- Inner half of a toy robot's left foot and shin.
- Datum: seam with the outer half; f forward of the plane where the trunk's front and rear shells meet, 1 mm behind the strut's middle; z from the floor.
- Outer half: 4.9 mm posts that end 2 mm short of the seam, at f 40, z 10.5 and f −12, z 11; 2.3 mm screws enter from this side.
- Leg strut: 9 mm wide, centred on the seam, from f −3 to 5, ending at z 21. Its screw enters from this side at f 1, z 45.8.
- Sole: stands on the floor; its 1.1 mm flange lies at z 3.2 to 4.3 and reaches 22 mm from the seam.
- Toe cap: about 32 mm wide and 26 high, facing forward and up at 45° on a line through f 36, z 13; its 1.2 mm flange lies under the toe's skin.
- Right foot: its mirror plane comes within 26.7 mm of the seam.
- Trunk: hangs over the shin's sloped top. Upright, its sides are 16.8 mm from the mirror plane at z 54.3, 24.2 at z 60 and 29.2 at z 68; it rocks 9.7° each way about a point on that plane at z 111.5.
- Loads: 40 N sideways on the sole, and 850 mm drops.
- Annual need: 200,000.

All three screws enter here because this side faces the other foot, where their heads are hardly seen. Each head sits in a well on a 1.5 mm floor. Sockets 0.8 mm deep take the outer half's posts, so the halves line up before the screws bite.

The part is injection-moulded ABS, with 1.8 mm walls in the foot and 1.5 in the shin. It draws straight off the seam. The room inside is carried up into collar and instep. With the shin's room alone, the collar would be solid from z 39 to 42, 4.8 mm thick at the side and over 5 at the instep, and would sink as it cools. This way the instep keeps 1.8 mm, and the collar's side 1.7 at its lower edge and 2.5 at its ridge.

Two ribs, 13 mm apart in height, embrace the strut. A sideways push then goes into the foot as a couple between them, and the shin screw mainly keeps the strut from pulling out.

A groove round the rim traps the sole's flange, and the toe's window traps the cap, so neither needs glue or a screw. The rim ends 1.4 mm above the floor, which leaves the sole to slide alone. At 23.6 mm from the seam, the widest point keeps 3.1 mm to the mirror plane.

The part in FreeCAD (millimetres):

```python
"""Left foot inner. x runs toward the heel, so f is -x; y runs inward from the seam, and z up from the floor."""

import math
import FreeCAD as App
import Part
from FreeCAD import Vector

WALL = 1.8
DRAFT = 1  # degrees, on bosses, ribs and pockets
LEAN = 1.5  # degrees, of the skins beside their seams
SEAM = 0.05  # each half stands back so far, and its bosses close first
GAP = 0.1  # round inserts
SCREW_D, SCREW_HEAD, SCREW_BOSS = 2.3, 4.4, 4.9
WELL_FLOOR, WELL_WALL, SPIGOT = 1.5, 1.3, 0.8  # a screw's well, and the socket that locates the other half's post
STRUT_Y = (3, -5)
RIM = ((1.4, 20.7, -49.7, 19.5, 2.7), (2.1, 23.6, -52.5, 22.3, 2.7), (6.4, 23.4, -52.5, 22.3, 2.7), (7.5, 17.5, -45.5, 16, 2.6))
TOE = ((4, 22.5, -50.9, -6, 2.25), (12, 22, -49.8, -7, 2.25), (19, 19.3, -46.3, -9, 2.2), (23, 15.8, -42, -12, 2.2),
       (26, 10.5, -36.5, -16, 2.1), (27.6, 3.5, -30, -22.5, 2))
GUARD = ((4, 22.7, -51.1, -6, 2.25), (12, 22.5, -50.4, -7, 2.25), (19, 20.3, -47.4, -9, 2.2), (23, 17.2, -43.5, -12, 2.2),
         (26, 12, -38, -16, 2.1))  # the toe's raised sides, between which its cap lies sunk
GUARD_EDGE = ((-56, 2, 0), (-56, 22.3, 0), (-25, 22.3, 2), (-17, 16, 4), (-14, 2, 0))  # seen from the side
HEEL = ((3.6, 22.2, -36, 20.8, 3), (14, 21.6, -35.3, 19.9, 3), (17, 21, -34.5, 19.2, 3), (19.8, 17, -31, 15.5, 3))
HEEL_BLOCK = (5.2, 4)  # rim and heel are drawn out so far to the back, with this fullness
ANKLE = ((13, 18.4, -24, 15.5, 2.3), (25, 18.8, -23, 15.5, 2.3), (32, 16.7, -20.5, 14, 2.3), (37, 13.5, -17.5, 11.8, 2.3),
         (40.5, 10.6, -14.6, 9.3, 2.3))
COLLAR = ((39, 10, -13, 8.6, 2.3), (39.7, 12.3, -15.2, 10.8, 2.3), (42, 11.8, -14.6, 10.2, 2.3), (42.7, 8, -11.8, 6.2, 2.3))
COLLAR_ROOM = ((38, 9.3, -13.4, 7.9, 2.3), (40.5, 10, -13.2, 8.6, 2.3))  # rises out of the ankle's room, so that the collar doesn't sink
INSTEP = ((24, 6.5, -24.4, -14, 2.6), (32, 6, -21.8, -11, 2.6), (38, 5.3, -18, -8, 2.6), (44, 4.6, -14.6, -6, 2.6),
          (52, 3.8, -13, -6, 2.4), (66, 3, -12, -6, 2.2))
SHIN = ((35, 9.3, -13.3, 7.5, 2.3), (70, 7, -11, 6, 2.3))
SHIN_CUT_Z, SHIN_CUT_SLOPE, SHIN_WALL = 59, 48, 1.5
DISC_AT = (-5.5, 26)
DISC = ((9.8, 12), (9.8, 16), (5.6, 22.3), (4.2, 22.3), (3.7, 21.6), (0, 21.6))  # on the side of the ankle: radius, y
TOE_CAP = ((0, 16.1, 30), (15.8, 9.9, 0), (8.7, -0.6, 0), (6.2, -4.4, 8), (6, -11.8, 0), (0, -12, 0))
TOE_CAP_AT = (-36, 13)
FOOT_SCREWS = ((-40, 10.5, -2), (12, 11, -2))
SOLE_INSET = 2.7
SOLE_FLANGE = 1.1
SOLE_Z = (3.2, 4.3)
STRUT_W = 9
STRUT_MID = sum(STRUT_Y) / 2
STRUT_RIBS = (24, 37)  # in the foot
SHIN_SCREW = (STRUT_MID, 45.8, STRUT_W / 2)


def tan(degrees):
    return math.tan(math.radians(degrees))


def polar(radius, degrees):
    return radius * math.cos(math.radians(degrees)), radius * math.sin(math.radians(degrees))


def bisect(values, limit):
    """How many of the rising values are no greater than the limit."""
    return sum(1 for v in values if v <= limit)


def totals(steps):
    """The running total of the steps, from 0."""
    run = [0]
    for step in steps:
        run.append(run[-1] + step)
    return run


def along(points, run, s):
    k = min(max(bisect(run, s) - 1, 0), len(points) - 2)
    t = (s - run[k]) / (run[k + 1] - run[k])
    return tuple(a + (b - a) * t for a, b in zip(points[k], points[k + 1]))


def spline(points, start, end):
    """A cubic spline that passes the points at parameters 0, 1, 2..., with the given derivatives at its ends."""
    last = len(points) - 1
    sums = [points[0] * 3 + start] + [p * 6 for p in points[1:-1]] + [points[-1] * 3 - end]
    pivots = [2.0]
    for k in range(1, last + 1):
        sums[k] = sums[k] - sums[k - 1] * (1 / pivots[k - 1])
        pivots.append((4 if k < last else 2) - 1 / pivots[k - 1])
    poles = [sums[last] * (1 / pivots[last])]
    for k in range(last - 1, -1, -1):
        poles = [(sums[k] - poles[0]) * (1 / pivots[k])] + poles
    poles = [points[0], points[0] + start * (1 / 3)] + poles[1:-1] + [points[-1] - end * (1 / 3), points[-1]]
    curve = Part.BSplineCurve()
    curve.buildFromPolesMultsKnots(poles, [4] + [1] * (last - 1) + [4], [float(k) for k in range(last + 1)], False, 3)
    return curve.toShape()


def oval(half, front, back, n_front, n_back, block=None):
    """A closed section, widest on y = 0. Fullness 2 is an ellipse, 3 is squarish; both halves lean in from the seam.

    block draws out its end toward +x: by how much, and with what fullness.
    """
    edges = []
    for depth, power in ((back, n_back), (-front, n_front)):
        slant = min(tan(LEAN) * abs(depth), 0.6 * half)
        fine = []
        for k in range(201):
            (c, s), (more, n) = polar(1, 180 * k / 200), block if block and k < 100 else (0, power)
            rise = s ** (2 / n) if 0 < k < 200 else 0
            fine.append(((half + more - slant * rise) * math.copysign(abs(c) ** (2 / n), c), depth * rise))
        run = totals(math.dist(a, b) for a, b in zip(fine, fine[1:]))
        points = [Vector(*along(fine, run, run[-1] * k / 12), 0) for k in range(13)]
        ways = [Vector(-slant, way * depth, 0).normalize() * (run[-1] / 12) for way in (1, -1)]
        edges.append(spline(points, *ways))
    return Part.Wire(edges)


def steps_of(rows):
    return [math.hypot(b[0] - a[0], max(abs(v - u) for u, v in zip(a[1:4], b[1:4]))) for a, b in zip(rows, rows[1:])]


def faired(rows, count=400):
    """Rows at even steps, on curves that pass through the given ones and never overshoot them."""
    steps = steps_of(rows)
    rates = [[(v - u) / h for u, v in zip(a, b)] for a, b, h in zip(rows, rows[1:], steps)]
    slopes = [rates[0], *([2 * p * q / (p + q) if p * q > 0 else 0 for p, q in zip(a, b)] for a, b in zip(rates, rates[1:])), rates[-1]]
    run, out = totals(steps), []
    for s in (run[-1] * i / count for i in range(count + 1)):
        k = min(bisect(run, s) - 1, len(steps) - 1)
        t, h = (s - run[k]) / steps[k], steps[k]
        out.append(tuple((1 + 2 * t) * (1 - t) ** 2 * a + t * (1 - t) ** 2 * h * p + t * t * (3 - 2 * t) * b + t * t * (t - 1) * h * q
                         for a, b, p, q in zip(rows[k], rows[k + 1], slopes[k], slopes[k + 1])))
    return out


def offset_rows(rows, wall, count, shut_below=True):
    """Even rows of the surface that lies wall inside the given one (outside, if wall is negative)."""
    fine = faired(rows)
    heights, pick, inner = [r[0] for r in fine], min if wall > 0 else max, []
    low, high = heights[0] + wall * shut_below, heights[-1] - wall
    for row in fine:
        z = low + (high - low) * (row[0] - heights[0]) / (heights[-1] - heights[0])
        near = fine[bisect(heights, z - abs(wall) - 1e-6):bisect(heights, z + abs(wall) + 1e-6)]
        ball = [math.copysign(math.sqrt(max(wall ** 2 - (r[0] - z) ** 2, 0)), wall) for r in near]
        inner.append((z, *(pick(r[i] - b for r, b in zip(near, ball)) for i in (1, 2, 3)),
                      *along(fine, heights, min(max(z, heights[0]), heights[-1]))[4:]))
    run = totals(steps_of(inner))
    return [along(inner, run, run[-1] * k / (count - 1)) for k in range(count)]


def foot_section(z, half, toe, heel, full, wall=0, tilt=0, block=None):
    section = oval((heel - toe) / 2 - wall, half - wall, half - wall, full, full, block)
    section.Placement = App.Placement(Vector((toe + heel) / 2, 0, z), App.Rotation(Vector(1, 0, 0), tilt))
    return section


def tilts(count, side):
    """The sections of a loft fan out a little, so that its flat ends have draft in the half on that side."""
    return [side * DRAFT * (1 - 2 * k / (count - 1)) for k in range(count)]


def foot_skin(rows, wall=0, side=0, block=None):
    rows = offset_rows([(z, half, -toe, heel, full) for z, half, toe, heel, full in rows], wall, 12, shut_below=False)
    sections = [foot_section(z, half, -toe, heel, full, 0, tilt, block) for (z, half, toe, heel, full), tilt in zip(rows, tilts(12, side))]
    return Part.makeLoft(sections, True, False, False, 8)


def foot_hoop(rows, wall, side, block=None):
    return Part.makeLoft([foot_section(*row, wall, tilt, block) for row, tilt in zip(rows, tilts(len(rows), side))], True, True)


def sole_hoop(*levels):
    """The outline of the foot's rim, set in at each level: height, inset."""
    return Part.makeLoft([foot_section(z, *RIM[1][1:], inset, block=HEEL_BLOCK) for z, inset in levels], True, True)


def whole(half):
    return (*half, *((-x, z, r) for x, z, r in half[::-1] if x))


def oblong(x0, x1, z0, z1, radius=0):
    return ((x0, z0, radius), (x1, z0, radius), (x1, z1, radius), (x0, z1, radius))


def outline(points, grow=0):
    """A polygon with round corners (x, y, radius), grown outward."""
    corners = [Vector(p[0], p[1], 0) for p in points]
    hand = math.copysign(1, sum(a.cross(b).z for a, b in zip(corners, corners[1:] + corners[:1])))
    ends = []
    for k, corner in enumerate(corners):
        u, v = (corners[k - 1] - corner).normalize(), (corners[(k + 1) % len(corners)] - corner).normalize()
        half, inward, convex = math.acos(u.dot(v)) / 2, (u + v).normalize(), math.copysign(1, v.cross(u).z * hand)
        radius = max(points[k][2] + convex * grow, 0.2) if points[k][2] else 0
        corner = corner - inward * (convex * grow / math.sin(half))
        middle = corner + inward * (radius / math.sin(half) - radius) if radius else None
        ends.append((corner + u * (radius / math.tan(half)), middle, corner + v * (radius / math.tan(half))))
    edges = []
    for a, b in zip(ends, ends[1:] + ends[:1]):
        if a[1] is not None:
            edges.append(Part.Arc(*a).toShape())
        edges.append(Part.LineSegment(a[2], b[0]).toShape())
    return Part.Wire(edges)


def at_y(y, wire):
    """The outline set upright at that y."""
    wire.Placement = App.Placement(Vector(0, y, 0), App.Rotation(Vector(1, 0, 0), 90))
    return wire


def prism(points, y0, y1, draft=DRAFT, grow=0):
    """An outline from y0 to y1, narrowing by the draft (widening, if it is negative)."""
    return Part.makeLoft([at_y(y0, outline(points, grow)), at_y(y1, outline(points, grow - abs(y1 - y0) * tan(draft)))], True, True)


def spun(profile, origin):
    """A profile (radius, height) revolved about the line from origin along +y; its seam lies askew to the parting."""
    points = [Vector(r, h, 0) for r, h in profile]
    solid = Part.Face(Part.makePolygon(points + points[:1])).revolve(Vector(0, 0, 0), Vector(0, 1, 0), 360)
    solid.Placement = App.Placement(Vector(*origin), App.Rotation(Vector(0, 1, 0), -53))
    return solid


def rod(x, z, y0, y1, d, draft=0):
    """Round, d across at y0, widening by the draft toward y1."""
    length = y1 - y0
    return spun(((0, 0), (d / 2, 0), (d / 2 + length * tan(draft), length), (0, length)), (x, y0, z))


def beyond():
    """All that lies past the seam of the half."""
    return Part.makeBox(300, 150 + SEAM, 450, Vector(-150, -150, -150))


def well_tube(x, z, y):
    return rod(x, z, y - SPIGOT, y + 45, SCREW_HEAD + 0.3 + 2 * WELL_WALL, DRAFT)


def well(x, z, y, socket=True):
    """The way of a screw through the half that its head bears on, with a socket for the other half's post."""
    bore, clear, seat = SCREW_HEAD / 2 + 0.15, SCREW_D / 2 + 0.15, SCREW_BOSS / 2 + GAP
    mouth = ((0, -SPIGOT - 0.1), (seat + 0.3, -SPIGOT - 0.1), (seat, 0), (clear, 0)) if socket else ((0, -0.1), (clear, -0.1))
    return spun((*mouth, (clear, WELL_FLOOR), (bore, WELL_FLOOR), (bore + 45 * tan(DRAFT), 45), (0, 45)), (x, y, z))


CAP_PLACE = App.Placement(Vector(TOE_CAP_AT[0], 0, TOE_CAP_AT[1]),
                          App.Rotation(Vector(0, -1, 0), Vector(1, 0, -1), Vector(1, 0, 1), "ZXY"))  # the cap leaves its mould forward and upward
SOLE_ROOM = ((-3, SOLE_INSET - GAP), (SOLE_Z[0] - 0.15, SOLE_INSET - GAP), (SOLE_Z[0] - 0.02, SOLE_INSET - SOLE_FLANGE - GAP),
             (SOLE_Z[1] + 0.02, SOLE_INSET - SOLE_FLANGE - GAP), (SOLE_Z[1] + 0.7, 7))


def toe_cap_prism(y, grow=0):
    """The cap's outline from y outward; it has its size at the skin."""
    return prism(whole(TOE_CAP), y, -25, grow=grow + (y + 8) * tan(DRAFT))


def toe_window():
    window = toe_cap_prism(3, GAP)
    window.Placement = CAP_PLACE
    return window


def shin_cut():
    """The wedge that slopes the top of the shin, high on the outer side."""
    rise = 12 * tan(SHIN_CUT_SLOPE)
    wedge = ((-12, SHIN_CUT_Z + rise), (11, SHIN_CUT_Z - rise * 11 / 12), (11, 76), (-12, 75))
    points = [Vector(-17, y, z) for y, z in wedge]
    return Part.Face(Part.makePolygon(points + points[:1])).extrude(Vector(28, 0, 0))


def ankle_disc(wall=0):
    profile = DISC if not wall else ((DISC[0][0] - wall, DISC[0][1]), (DISC[1][0] - wall - 0.1, DISC[1][1] - wall / 3),
                                     (DISC[2][0] - wall / 2, DISC[-1][1] - wall), (0, DISC[-1][1] - wall))
    return spun(((0, DISC[0][1]), *profile), (DISC_AT[0], 0, DISC_AT[1]))


def foot_solid():
    solid = foot_skin(TOE)
    for shape in (foot_hoop(RIM, 0, 1, HEEL_BLOCK), foot_skin(HEEL, 0, 1, HEEL_BLOCK), foot_skin(ANKLE),
                  foot_hoop(COLLAR, 0, 1), foot_hoop(SHIN, 0, 0), foot_skin(INSTEP), ankle_disc(),
                  foot_skin(GUARD).common(prism(GUARD_EDGE, -1, 25))):
        solid = solid.fuse(shape)
    return solid


def foot_room():
    """The room in a foot."""
    room = foot_skin(TOE, WALL)
    for shape in (foot_skin(HEEL, WALL, 1, HEEL_BLOCK), foot_skin(ANKLE, WALL, 1), foot_hoop(SHIN, SHIN_WALL, 0),
                  foot_skin(INSTEP, WALL), foot_hoop(COLLAR_ROOM, 0, 1), ankle_disc(WALL)):
        room = room.fuse(shape)
    return room


def foot_half():
    """The inner (+y) half of the left foot."""
    room = foot_room().fuse([sole_hoop(*SOLE_ROOM), beyond()])
    room = room.cut([well_tube(x, z, y) for x, z, y in FOOT_SCREWS])
    for z in STRUT_RIBS:  # ribs that embrace the strut
        rib = prism(oblong(STRUT_Y[1] - 2.2, STRUT_Y[0] + 2.2, z - 0.6, z + 0.6), 1, 24, -DRAFT)
        room = room.cut(rib.cut(prism(oblong(*STRUT_Y, z - 2, z + 2), STRUT_W / 2, 0, -4, 0.05)))
    room = room.cut(rod(*SHIN_SCREW, 12, SCREW_HEAD + 0.3 + 2 * WELL_WALL, DRAFT))
    half = foot_solid().cut(room)
    half = half.cut([shin_cut(), toe_window().cut(rod(*FOOT_SCREWS[0][:2], -30, 30, 9))])
    half = half.cut([*(well(x, z, y) for x, z, y in FOOT_SCREWS), well(*SHIN_SCREW, socket=False)])
    return half.removeSplitter()


result = foot_half()
Part.show(result)
```
